- Clamps two cables where they cross a robot joint, as near the joint's axis as the motor allows, so that their free span hardly changes. One part serves two joints.
- Cables: 22 and 16 mm, in bought glands M32 × 1.5 (36 mm across flats) and M25 × 1.5 (30 mm), both with a long thread of 15 mm. They run square to the joint's axis, past the motor's end.
- Datum: flat metal face on which the motor stands.
- Shoulder: motor 180 mm square, 240 mm long; face free out to radius 147.
- Elbow: motor 130 mm square, 215 mm long; face free out to radius 93.
- Both faces may be threaded, 14 mm deep.
- Pull: 100 N from the cables in fast moves, in any direction.
- 80 a year.

The longer motor decides the height. The glands sit 257 mm above the face, so the 22 mm cable passes 6 mm behind the 240 mm motor.

An L of S235, laser cut and bent once, is 96 mm wide and 8 mm thick. A 100 N pull at 257 mm bends it 0.7 mm, with 25 MPa at the foot. In 4 mm sheet it would move eight times as far, over 5 mm, and work the cables.

The foot is only 38 mm long, because the elbow's face is narrow. That is too short for the die: a 12 mm inner radius in 8 mm sheet takes one about 80 mm wide, which needs a foot of some 55 mm. So the foot is cut 60 mm long, bent, and then sawn to 38 mm. Its screw holes start 3.5 mm from the bend, and are drilled last, so that bending can't distort them. Two M8 screws, 30 mm apart and 28 mm from the upright's back, reach sound metal at both joints.

The gland holes, 32.5 and 25.5 mm, are 48 mm apart, which leaves room to turn both nuts, and over 8 mm of steel remains at every edge.

The part in OpenSCAD (millimetres):

```openscad
// Harness bracket.

$fn = 192;

EDGE_BREAK = 0.3;  // on the long cut edges that a hand meets; they are sanded by hand before painting
CLEAR_M8 = 9;

HARNESS_W = 96;
HARNESS_T = 8;
HARNESS_SCREW_Y = 28;
HARNESS_H = 282;
HARNESS_FOOT = 38;
GLANDS = [[32, 22], [25, -26]];  // thread and x of the power gland and the signal gland
GLAND_Z = 257;

INNER_R = 1.5 * HARNESS_T;
OUTER_R = INNER_R + HARNESS_T;
eps = 0.01;

// The sheet's cross-section, with its thickness along x and its long edges broken.
module strip() {
    hull() {
        translate([0, -HARNESS_W / 2 + EDGE_BREAK])
            square([HARNESS_T, HARNESS_W - 2 * EDGE_BREAK]);
        translate([EDGE_BREAK, -HARNESS_W / 2])
            square([HARNESS_T - 2 * EDGE_BREAK, HARNESS_W]);
    }
}

// A flat leg standing on the end of the bend, with its free end broken too.
module leg(length) {
    hull() {
        translate([-HARNESS_W / 2 + EDGE_BREAK, 0, -eps])
            cube([HARNESS_W - 2 * EDGE_BREAK, HARNESS_T, length - EDGE_BREAK + eps]);
        translate([-HARNESS_W / 2, EDGE_BREAK, -eps])
            cube([HARNESS_W, HARNESS_T - 2 * EDGE_BREAK, length + eps]);
    }
}

// A sheet bent to a right angle, with an inner radius of 1.5 thicknesses.
module bent() {
    translate([0, 0, OUTER_R])
        leg(HARNESS_H - OUTER_R);

    translate([0, OUTER_R, OUTER_R])
        rotate([90, 0, 90])
            rotate(180)
                rotate_extrude(angle = 90)
                    translate([INNER_R, 0])
                        strip();

    translate([0, OUTER_R, 0])
        mirror([0, 1, -1])
            leg(HARNESS_FOOT - OUTER_R);
}

module foot_holes() {
    for (x = [-15, 15])
        translate([x, HARNESS_SCREW_Y, -eps])
            cylinder(d = CLEAR_M8, h = HARNESS_T + 2 * eps);
}

module gland_holes() {
    for (gland = GLANDS)
        translate([gland[1], -eps, GLAND_Z])
            rotate([-90, 0, 0])
                cylinder(d = gland[0] + 0.5, h = HARNESS_T + 2 * eps);
}

difference() {
    bent();
    foot_holes();
    gland_holes();
}
```
